At the entry of a strip straightener, a hardened roller on each side steers the strip's edge, and this pin is its axle; 240 a year. The roller is 60 mm long and 30 across with a 16 mm bore, and stands upright on a steel block with an M10 thread 25 deep, whose top face is the datum. The strip touches the roller about 28 mm up and may lean on it with as much as 1 kN, and the roller must turn freely in grease and scale.

The pin stands on one end only, so its foot must not rock. 1 kN at 28 mm is 28 N m. Tightened to 20 kN, the 15.2 mm shoulder stays shut up to at least 20,000 × 15.2/8 = 38 N m.

That pull puts 430 MPa into the 7.7 mm relief under the shoulder, so the pin is quenched and tempered 42CrMo4. The shank itself sees only 70 MPa.

It is turned from 22 mm hexagon bar, which leaves the head ready for a spanner and wide enough to keep the roller on. The shank is 15.95 mm, for 0.05 mm of play in the bore, and 60.4 long, for 0.4 mm of end play. The M10 end reaches 20 mm into the block. Blackening and grease hold off rust.

The model, in OpenSCAD:

```openscad
// Guide pin.

$fn = 96;

EDGE_BORE = 16;

GUIDE_PIN_GRIP = 60.4;
GUIDE_PIN_FLATS = 22;
GUIDE_PIN_THREAD = [10, 1.5, -20, -3];  // diameter, pitch, tip, end
GUIDE_PIN_RELIEF = 7.7;

eps = 0.01;

// Revolves a profile of (diameter, z) corners about z.
module turned(profile) {
    rotate_extrude()
        polygon([for (c = profile) [c[0] / 2, c[1]]]);
}

module hexagon(flats, z0, z1) {
    translate([0, 0, z0])
        cylinder(r = flats / 2 / cos(30), h = z1 - z0, $fn = 6);
}

// A chamfered hexagon.
module hex_head(flats, z0, z1) {
    edge = 0.08 * flats;
    intersection() {
        hexagon(flats, z0, z1);
        turned([
            [0, z0],
            [0.98 * flats, z0],
            [1.18 * flats, z0 + edge],
            [1.18 * flats, z1 - edge],
            [0.98 * flats, z1],
            [0, z1]
        ]);
    }
}

module guide_pin() {
    d = GUIDE_PIN_THREAD[0];
    tip = GUIDE_PIN_THREAD[2];
    end = GUIDE_PIN_THREAD[3];
    neck = GUIDE_PIN_RELIEF;
    grip = GUIDE_PIN_GRIP;

    union() {
        hex_head(GUIDE_PIN_FLATS, grip, grip + 8);
        turned([
            [0, tip],
            [d - 2, tip],
            [d, tip + 1],
            [d, end],
            [neck, end],
            [neck, 0],
            [EDGE_BORE - 0.8, 0],
            [EDGE_BORE - 0.05, 0.8],
            [EDGE_BORE - 0.05, grip + eps],
            [0, grip + eps]
        ]);
    }
}

guide_pin();
```
